This part closes the top of a robot car's body, 190 mm wide, and carries a mini PC, a camera mast and a screen; 500 are needed a year, for indoor use. Measured from the middle of its underside, X forward, it rests on side rims that reach in to Y ±77, with M3 nuts at X ±70, Y ±85, and on end flanges with nuts at X ±100, Y ±70, where the body's slopes begin at X ±112. The flanges reach in to X ±94, but within Y ±49 they are cut back to X ±104, which leaves room for nuts and screw heads under this part. On top sit the PC (130 × 133 mm, M3 on a 75 mm square about X −6.5) and the screen's stand (M3 at X −96, Y ±26.5), both screwed from below, the mast, screwed from above (M3 at X 95, Y ±14), and two M3 spacer studs at X 100, Y ±41; leads pass in 20 mm grommets at X 77, Y −22 and X −82, Y 52, and a standing load of 155 N may bear on the middle.

A flat plate is enough, because the rims leave only 154 mm to span. With 155 N across the middle, a strip 130 mm long in 2.66 mm 5052-H32 sees 5,970 / 153 = 39 MPa and sags 0.8 mm. At 1.9 mm it would sag 2.3 mm and let the mast nod.

It is laser-cut to 223 × 190 mm, which ends 0.5 mm short of each slope, then tumbled and anodised. Hole sizes follow the way each neighbour is fixed. The eight body screws get 3.6 mm, for the spread of several folded parts. PC and stand get 3.4 mm, and the spacer studs 3.2 mm, which places the yoke they carry more closely. The mast's two are 4.2 mm for press nuts, so its screws go in from above without a spanner beneath.

The part in CadQuery (millimetres):

```python
"""Deck."""

import cadquery as cq

PLATE_T = 2.66
M3_CLEAR = 3.4
CLINCH_HOLE = 4.2
BODY_Y = 95
DECK_X = 111.5
RIM_SCREWS = [(x, y) for x in (70, -70) for y in (-85, 85)]
END_SCREW_X, END_SCREW_Y = 100, 70
END_SCREWS = [(x, y) for x in (END_SCREW_X, -END_SCREW_X) for y in (-END_SCREW_Y, END_SCREW_Y)]
GROMMET_HOLE = 20
USB_GROMMET = (77, -22)
DC_GROMMET = (-82, 52)
MAST_SCREWS = [(95, -14), (95, 14)]
SPACER_X = 100
SPACER_Y = 41
PC_X = -6.5
PC_HOLES = 75
STAND_SCREW_X = 26.5
STAND_FOOT_X = -96
STAND_FEET = [(STAND_FOOT_X, -STAND_SCREW_X), (STAND_FOOT_X, STAND_SCREW_X)]


def corners(size, x=0, y=0):
    """The four corners of a hole pattern."""
    return [(x + i * size[0] / 2, y + j * size[1] / 2) for i in (1, -1) for j in (-1, 1)]


SPACERS = [(SPACER_X, -SPACER_Y), (SPACER_X, SPACER_Y)]
PC_SCREWS = corners((PC_HOLES, PC_HOLES), PC_X)

deck = (
    cq.Workplane("XY")
    .rect(2 * DECK_X, 2 * BODY_Y)
    .extrude(PLATE_T)
    .edges("|Z")
    .fillet(1)
)
for points, d in ((RIM_SCREWS + END_SCREWS, M3_CLEAR + 0.2), (PC_SCREWS + STAND_FEET, M3_CLEAR), (SPACERS, M3_CLEAR - 0.2),
                  (MAST_SCREWS, CLINCH_HOLE), ([USB_GROMMET, DC_GROMMET], GROMMET_HOLE)):
    deck = deck.cut(cq.Workplane("XY").pushPoints(points).circle(d / 2).extrude(PLATE_T))

result = deck
```
